A servo motor's holding brake squeezes a friction disc between a spring-loaded armature and a fixed surface. This part is the fixed surface.

- The disc's lining runs from 60 to 91 mm in diameter.
- Three spacers, 7.9 mm across and ground to equal length, set the part's distance from the magnet. They stand on a 100 mm circle, 120° apart, and M4 screws pass through them.
- The springs press with 480 N, and friction puts up to 6.4 N m on this part.
- The brake opens by only 0.2 mm, so the face must be flat.
- A hub 36 mm across turns through the middle.
- On the side away from the disc, a wall stands 6 mm from the lining's face. The housing round it is 114.6 mm across.
- The brake parks the shaft; it doesn't stop it. 6,000 a year.

With 0.2 mm of opening, a slightly dished face would leave the disc rubbing. So the plate is blanked from 3 mm strip of mild steel S235 and ground on both sides to 2.8 mm, then zinc plated. Since the brake only parks, wear and heat are small and plain steel will do.

The outside is 111 mm, which covers the spacers fully and leaves 1.8 mm to the housing. The 56 mm bore lies just inside the lining and well clear of the hub.

Three 4.5 mm holes take the M4 screws. The torque reaches them as 6.4 N m / 0.05 m / 3 = 43 N each, which the clamped spacers hold by friction, so these holes need no close fit.

Depth is tight: 2.8 mm of plate and 2.2 mm of button head leave 1 mm to the wall behind.

The part in CadQuery (millimetres):

```python
"""Brake plate."""

import math
import cadquery as cq

lead_in = 0.5
clear = {2.5: 2.9, 3: 3.4, 4: 4.5, 5: 5.5}
yoke_d = 112
plate_t, plate_bore = 2.8, 56
spacer_r = 50
spacer_start = 90


def polar(r, angle):
    return r * math.cos(math.radians(angle)), r * math.sin(math.radians(angle))


spacers = [polar(spacer_r, spacer_start + 120 * k) for k in range(3)]
yoke_body_r = yoke_d / 2 - lead_in
armature_d = 2 * yoke_body_r

result = (
    cq.Workplane("XY")
    .circle(armature_d / 2)
    .circle(plate_bore / 2)
    .pushPoints(spacers)
    .circle(clear[4] / 2)
    .extrude(plate_t)
)
```
